- Identifies an air cylinder: room for two lines of 2.5 mm lettering, printed later.
- Sits on a flat anodised face, on a plain strip 21 mm wide and 83 long between bolt heads and the body's edge.
- May stand 1 mm proud at most.
- Has to stay on through wiping, oil mist and cardboard dust at 0 to 60 °C. No holes may be made in the body for it.
- 3,000 a year.

Self-adhesive polycarbonate film needs no holes and takes print. A steel-rule die cuts the outline in one stroke, and such a die is cheap enough for 3,000 pieces.

At 29 x 9.5 mm it holds two 2.5 mm lines with margins and stays well inside the 21 mm strip. The ends are full half circles, because a square corner is where wiping starts to lift a label. The film is 0.4 thick, inside the 1 mm allowed. The plate is left blank, so one die serves every version of the text.

The part in build123d (millimetres):

```python
"""Name plate. Blank self-adhesive oval."""

from build123d import *

LABEL_L = 29
LABEL_W = 9.5
LABEL_T = 0.4

with BuildPart() as label:
    with BuildSketch():
        SlotOverall(LABEL_L, LABEL_W)
    extrude(amount=LABEL_T)

result = label.part
```
